A tapered steam tube carries a 25 N chicken upright in a cup of liquid. The tube is too narrow for the cup; this part is its foot and keeps it upright.

Heights are from the lowest point inside the cup.
- Cup: 75.8 mm bore, with an inside corner radius of 2.4 mm at the bottom. Its middle is raised 6 mm, with a radius of 33.6 mm at the base.
- Tube: 64.5 mm outside, 0.6 mm thick, joined end to end at a height of 31 mm.
- Lean in the cup: 3° at most. It must lift straight out by hand.
- Liquid stands up to 25 mm deep and must find one level throughout the cup.
- The shop wraps tubes from blanks of up to 200 mm and cannot expand tube ends.
- 50,000 a year, for use up to 300 °C and in dishwashers.

To fill the bore, the foot has to be about 75 mm across. Wrapped from strip, that would take about 234 mm of blank, beyond the shop's 200 mm, so I draw it as a ring from 0.6 mm 304 stainless and trim both ends.

At 75 mm outside it has 0.4 mm of play a side. Its lower edge stands on the cup's corner radius, 1.1 mm above the bottom, which centres it. The upright side is about 20 mm high, so the ring meets the bore on both sides at a lean of 2.5°.

Above that a sloping shoulder leads in to a short neck, 64.5 mm across and in line with the tube, for a butt weld. The whole ring is 30 mm high.

Since the lower edge touches the cup all round, it would part the liquid in two. Four 4 mm ports, centred 4 mm above that edge, let it level out.

The part in FreeCAD (millimetres):

```python
"""Skirt. The cone's foot, a ring with a sloping shoulder."""

import FreeCAD as App
import Part
from FreeCAD import Vector

SHEET_T = 0.6
CUP_D = 77
CONE_FOOT_D = 64.5  # inside the cup, where the skirt is welded on
SKIRT_H, SKIRT_PLAY = 30, 0.4  # the play is a side
NECK_H, SHOULDER_H, SHOULDER_CORNER = 3, 9, 3  # from the weld
PORT_D, PORT_H, PORTS = 4, 4, 4  # low in the skirt, they keep the liquid at one level
SKIRT_R = CUP_D / 2 - SHEET_T - SKIRT_PLAY
SKIRT_OUTSIDE = [(CONE_FOOT_D / 2, 0), (CONE_FOOT_D / 2, NECK_H), (SKIRT_R, SHOULDER_H), (SKIRT_R, SKIRT_H)]  # as it lies in the die, neck down

outline = [Vector(r, 0, z) for r, z in [(0, 0), *SKIRT_OUTSIDE, (0, SKIRT_H), (0, 0)]]
skirt = Part.Face(Part.makePolygon(outline)).revolve(Vector(0, 0, 0), Vector(0, 0, 1), 360)
corners = [e for e in skirt.Edges if e.isClosed() and NECK_H - 1 < e.CenterOfMass.z < SHOULDER_H + 1]
skirt = skirt.makeFillet(SHOULDER_CORNER, corners)
ends = [f for f in skirt.Faces if isinstance(f.Surface, Part.Plane)]
skirt = skirt.makeThickness(ends, -SHEET_T, 1e-4)

port = Part.makeCylinder(
    PORT_D / 2, 4 * SHEET_T, Vector(SKIRT_R - 2 * SHEET_T, 0, SKIRT_H - PORT_H), Vector(1, 0, 0)
)
ports = [port.rotated(Vector(0, 0, 0), Vector(0, 0, 1), i * 360 / PORTS) for i in range(PORTS)]

result = skirt.cut(ports)
Part.show(result)
```
